A crawler is lowered into manholes by a hinged bail bent from 10 mm stainless 304 rod, and at each end of the rod a lug forms the hinge. With the bail folded back, measure from the hinge axis: the rod's end lies 18 mm behind and 5 mm below it, and the rod runs straight back from there. The hinge pin is 9.94 mm thick with 13.2 mm between its shoulders. A cover's edge runs 10 mm below the axis; the folded rod rests on it, and the lug must meet the same edge to stop the bail after 150° of swing. One lug may catch the whole 42 kg crawler with a jerk of twice its weight, 830 N. Wet, gritty service; 200 a year.

The lug has to be joined to a 304 rod for good, so it is 304 too and is TIG-welded on. It is milled from 12 mm flat bar, which leaves 1.2 mm of play between the pin's shoulders. The 10.3 mm bore swings loosely, so grit does not jam it.

A ledge 22 mm long lies on top of the rod, and the rod's end butts against a face below it. This places the rod for welding and gives long seams on both sides.

Round the bore the outline has a radius of 9.5 mm, which clears the cover's edge by 0.5 mm. A rounded heel above the bore comes down to exactly 10 mm below the axis at 150° and is the stop.

The eye's two 4.35 × 12 mm sides carry 830 N at 8 MPa. Handling and welding set its size, not strength.

The part in OpenSCAD (millimetres):

```openscad
// Bail lug.

$fn = 96;
eps = 0.01;

TYRE_R = 114;
AXLE_Z = TYRE_R;
COVER_R = 61;
LINK_T = 12;
BAIL_PIVOT = [122, 185];
BAIL_D = 10;
BAIL_SWING = 150;
BAIL_PATH = [[77, 18, -5], [77, 168, -5], [63, 314, 17], [0, 336, 23]];

start = BAIL_PATH[0][1];
drop = BAIL_PATH[0][2];
down = polar(1, -90 - BAIL_SWING);
heel = (BAIL_PIVOT[1] - AXLE_Z - COVER_R - 2 - 11 * down[1]) / down[0];

function polar(radius, angle, centre = [0, 0]) =
    centre + radius * [cos(angle), sin(angle)];

// The outline drawn taut round circles [x, y, radius].
module wrap(circles) {
    hull()
        for (c = circles)
            translate([c[0], c[1]])
                circle(r = c[2]);
}

// A hole down from the origin; lead is the chamfer at the mouth.
module hole(d, depth, lead = 0) {
    translate([0, 0, -depth - eps])
        cylinder(d = d, h = depth + 2 * eps);
    if (lead > 0)
        translate([0, 0, -lead])
            cylinder(r1 = d / 2, r2 = d / 2 + lead + eps, h = lead + eps);
}

module lug() {
    difference() {
        linear_extrude(height = LINK_T, center = true)
            union() {
                wrap([[0, 0, 9.5], [8, 9, 4], [heel, 11, 2]]);
                polygon([
                    [0, -9.5],
                    [start, -9.5],
                    [start, drop + BAIL_D / 2],
                    [start + 22, drop + BAIL_D / 2],
                    [start + 22, 4],
                    polar(4, 74, [8, 9])
                ]);
            }
        translate([0, 0, LINK_T / 2])
            hole(10.3, LINK_T, lead = 0.3);
    }
}

lug();
```
